- Sits between an electric motor and its propeller and turns with both, at up to 5,200 rpm.
- Datum: the motor's flat top. A shaft head, 13.95 mm in diameter and 3 mm high, stands up from its centre and must centre this part.
- The motor has four M4 threads on a 22 mm circle.
- The propeller's underside lies 36 mm above the datum. Its hub is 42 mm in diameter and 13 mm thick, with a 10 mm bore and four holes on the same 22 mm circle.
- Long M4 screws clamp propeller and adaptor to the motor together.
- Loads: 222 N of lift, 9.5 N m peak torque.
- Low weight and true running matter.
- 48 a year.

True running calls for a turned part. Lift goes through the screws, so the adaptor only has to stay clamped and pass on the torque. With 3 kN in each screw and a friction of 0.15, the joint holds 4 × 3,000 × 0.15 × 0.011 = 20 N m, twice the peak.

A 14 mm recess, 4 mm deep, drops over the shaft head and leaves 1 mm above it, so the adaptor rests on the flat and not on the head. A 9.95 mm spigot, 8 mm high, centres the propeller.

The neck is 30 mm in diameter, which leaves 1.75 mm outside the screw holes. It flares to a 38 mm seat for the carbon hub. A 12 mm hollow saves weight and stops 10 mm below the seat.

The material is 6061, anodised. The four 4.5 mm holes are drilled after turning.

The part in CadQuery (millimetres):

```python
"""Propeller adaptor."""

import cadquery as cq

CLEAR = {4: 4.5, 5: 5.5, 6: 6.6, 8: 9}  # ISO 273 medium holes
SHAFT_HEAD = 14
SHAFT_HEAD_H = 3
ADAPTOR_D, ADAPTOR_H, ADAPTOR_SEAT, ADAPTOR_SEAT_H, ADAPTOR_SPIGOT_H, SPIGOT_PLAY = 30, 36, 38, 3, 8, 0.05
PROP_SCREWS = 22
PROP_BORE = 10
EDGE = 0.5  # lead-in chamfer
ADAPTOR_NECK = [(ADAPTOR_D - 2 * EDGE, 0), (ADAPTOR_D, EDGE), (ADAPTOR_D, ADAPTOR_H - ADAPTOR_SEAT_H - 5), (ADAPTOR_SEAT, ADAPTOR_H - ADAPTOR_SEAT_H)]
ADAPTOR_TOP = [(PROP_BORE - SPIGOT_PLAY - 2 * EDGE, ADAPTOR_H + ADAPTOR_SPIGOT_H), (PROP_BORE - SPIGOT_PLAY, ADAPTOR_H + ADAPTOR_SPIGOT_H - EDGE), (PROP_BORE - SPIGOT_PLAY, ADAPTOR_H), (ADAPTOR_SEAT, ADAPTOR_H)]
ADAPTOR_RECESS = [(SHAFT_HEAD + 2 * EDGE, 0), (SHAFT_HEAD, EDGE), (SHAFT_HEAD, SHAFT_HEAD_H + 1), (12, SHAFT_HEAD_H + 1)]
ADAPTOR_HOLLOW = 26


def turned(outline):
    """Revolves an outline about z."""
    return (
        cq.Workplane("XZ")
        .polyline([(d / 2, z) for d, z in outline])
        .close()
        .revolve(360, (0, 0, 0), (0, 1, 0))
    )


adaptor = turned(ADAPTOR_NECK + ADAPTOR_TOP[::-1] + [(0, ADAPTOR_H + ADAPTOR_SPIGOT_H), (0, ADAPTOR_HOLLOW), (ADAPTOR_RECESS[-1][0], ADAPTOR_HOLLOW)] + ADAPTOR_RECESS[::-1])
screw_holes = (
    cq.Workplane("XY")
    .polarArray(PROP_SCREWS / 2, 45, 360, 4)
    .circle(CLEAR[4] / 2)
    .extrude(ADAPTOR_H)
)

result = adaptor.cut(screw_holes)
```
